In our variable pump a hydraulic piston moves sideways and swings the swash cradle by a pin. The pin travels on an arc, the piston in a straight line. This part joins them.

Datum: the top of the cradle's arm, and the pin's axis.

- Pin: hardened iron, 23.95 mm in diameter and 12 mm high, with a 1.5 mm fillet at its root. It turns by 15° over the full stroke.
- Piston: hardened steel, with a slot 30 mm wide across a 70 mm round collar. The slot's floor lies 13 mm above the datum, the collar's lowest point 2 mm above it. The pin moves 0.7 mm along the slot.

The most the piston can press through this joint is 36.4 kN one way and 32.7 kN the other. Play shows up as inaccurate flow, so keep it small. The joint runs in mineral oil. 1,200 a year.

A round pin straight in the slot would touch it along a line and wear a groove. The block turns that line into two surfaces: a round eye on the pin and flat flanks in the slot.

It is 29.95 mm square, which leaves 0.05 mm of play in the slot, and 12.9 mm high, 0.1 mm less than the space. The 24 mm eye leaves 3 mm of bronze between pin and slot. Along the slot the length was free; 30 mm keeps the same 3 mm round the eye there.

The collar is round, so the flanks touch it over a height of only about 10 mm. With 3 mm corner radii that gives 36,400 / (24 × 10) = 152 N/mm². CuAl10 is a strong bronze and runs well against both hardened partners.

The eye is countersunk to 27 mm underneath, so the block clears the pin's fillet and lies flat on the arm. It is milled, reamed and tumbled.

The part in OpenSCAD (millimetres):

```openscad
// Slide block.

$fn = 96;

DRIVE_PIN_D = 24;
PIN_FILLET = 1.5;
BLOCK_W = 30;
BLOCK_H = 13;
eps = 0.01;

module rounded_square(w, r) {
    offset(r = r) square(w - 2 * r, center = true);
}

module block_eye() {
    translate([0, 0, -eps])
        cylinder(d = DRIVE_PIN_D, h = BLOCK_H + 1 + eps);

    // 45 degree sink for the fillet of the drive pin
    translate([0, 0, -eps])
        cylinder(
            r1 = DRIVE_PIN_D / 2 + PIN_FILLET + eps,
            r2 = DRIVE_PIN_D / 2 - eps,
            h = PIN_FILLET + 2 * eps
        );
}

module block() {
    difference() {
        linear_extrude(BLOCK_H - 0.1)
            rounded_square(BLOCK_W - 0.05, 3);
        block_eye();
    }
}

block();
```
